When the robot stands, one can look through the slot in the front of its thigh, just above the knee, at the frame and cables. Please close that view with a dark panel.

Datum is the knee axis. The slot is 50 mm wide and its top edge lies 74 mm above the axis. The shin's rounded top turns in it and sweeps a radius of 55 mm.

The only place to fix to is a flat underside of the thigh frame, 92 mm above the axis, from 24 mm in front of it to 24 mm behind. It lies between two webs 38 mm apart, with 7.5 mm fillets in the corners; below 78 mm the webs spread. The frame is split down the middle, and its outer half must still come off for service.

It carries no load but an occasional poke. Two per robot make 200 a year.

Nothing loads this panel, so it is a small print in PA12, painted black and glued on.

Its wall stands 24 mm in front of the knee axis, flush with the frame's front. It runs from the frame's underside at 92 mm down to 53 mm. The lower edge is then at least 57 mm from the axis, 2 mm outside the shin's sweep. The wall is 2 mm thick at that edge and thickens upward.

At the top a 3 mm foot reaches 16 mm back under the frame. Its front edge is rounded by 3 mm, which leaves 13 mm flat. Glue goes on the inner half only, 11 × 13 mm, so the outer half of the frame still comes away.

The top is 22 mm wide, to pass between the corner fillets. Below that the panel flares to 44 mm, as the webs allow, and leaves 3 mm beside it in the 50 mm slot. Toward the slot's top edge, where the panel narrows, that grows to nearly 6 mm.

The model, in FreeCAD:

```python
"""Knee liner. The dark wall behind the slot that lets the knee bend. From the knee's axis, with y backward and z up; its top is bonded under the frame."""

import FreeCAD as App
import Part
from FreeCAD import Vector

THIGH = 400
THIGH_PLATE = dict(brace=(-291, -308))
KNEE_LINER = dict(y=-24, foot=53, top=THIGH + THIGH_PLATE["brace"][1], half=11, flare=11)
X = Vector(1, 0, 0)
Y = Vector(0, 1, 0)
FAR = 400


def prism(axis, points):
    """A closed outline through the points, extruded FAR each way along the axis."""
    wire = Part.makePolygon([p - axis * FAR for p in points + points[:1]])
    return Part.Face(wire).extrude(axis * (2 * FAR))


def round_corner(shape, corner, radius):
    """Round the edge whose middle is at the corner."""
    edges = [e for e in shape.Edges if e.CenterOfMass.distanceToPoint(corner) < 1e-4]
    return shape.makeFillet(radius, edges)


n = KNEE_LINER
y, foot, top = n["y"], n["foot"], n["top"]
half, wide = n["half"], n["half"] + n["flare"]

# From the side
liner = prism(X, [
    Vector(0, y, foot),
    Vector(0, y + 2, foot),
    Vector(0, y + 7, top - 3),
    Vector(0, y + 16, top - 3),
    Vector(0, y + 16, top),
    Vector(0, y, top),
])
liner = round_corner(liner, Vector(0, y + 7, top - 3), 2)
liner = round_corner(liner, Vector(0, y, top), 3)

# From the front
front = prism(Y, [
    Vector(wide, 0, foot),
    Vector(wide, 0, top - 24),
    Vector(half, 0, top),
    Vector(-half, 0, top),
    Vector(-wide, 0, top - 24),
    Vector(-wide, 0, foot),
])

result = liner.common(front).removeSplitter()
Part.show(result)
```
